Two joints of a small robot arm have a plain pivot opposite the servo. Between the moving leg and the fixed wall there we want a washer that turns with the leg, steadies it and rubs lightly on the wall.

Datum: the pivot's axis at the wall's outer face, z outwards. The wall is anodised aluminium. A 4-40 nut sits on it, 6.35 mm across flats and 2.4 mm high. The leg's inner face is at z = 3 mm; the leg is a strap 24.6 mm wide with a round end. Two 2-56 nuts, 4.76 mm across flats and 1.6 mm high, sit on that face 8.35 mm to either side of the axis, and their screws reach 2.4 mm from it.

The joint swings through 180°, dry, under a lock nut set by hand for slight drag. 4,000 a year.

The gap is 3 mm, so the washer is cut from 3 mm polycarbonate sheet and needs no other work. Polycarbonate is tough and doesn't scratch the anodised wall as metal would.

Its diameter is 24.6 mm, the leg's own width, which gives the widest rubbing face that doesn't stick out. The 8 mm bore clears the pivot nut, which measures 7.3 mm over its corners.

To turn with the leg it needs a key, and the two small nuts already there serve as one. Each sits in a hexagonal hole 5.0 mm across flats, 0.25 mm more than the nut. That leaves 1.8 mm of material towards the bore and 1.4 mm towards the rim. The holes go right through, so there is no pocket to mill. The screw ends stop 0.6 mm short of the wall, and only plastic rubs on it.

The model, in CadQuery:

```python
"""Inner friction disc. It rubs on the servo bracket's wall. The bore clears the pivot's plain nut."""

import math

import cadquery as cq

PLATE = 3  # polycarbonate
STRAP = 24.6  # width of the leg
PATTERN_D = 16.7
PATTERN_BORE = 8
DISC_D = STRAP
DISC_NUT_PLAY = 0.25
NUT_2 = (4.76, 1.6)

disc = (
    cq.Workplane("XY")
    .circle(DISC_D / 2)
    .circle(PATTERN_BORE / 2)
    .pushPoints([(0, -PATTERN_D / 2), (0, PATTERN_D / 2)])  # keyed to the leg by the two 2-56 nuts on its inner face
    .polygon(6, (NUT_2[0] + DISC_NUT_PLAY) / math.cos(math.pi / 6))
    .extrude(PLATE)
)

result = disc
```
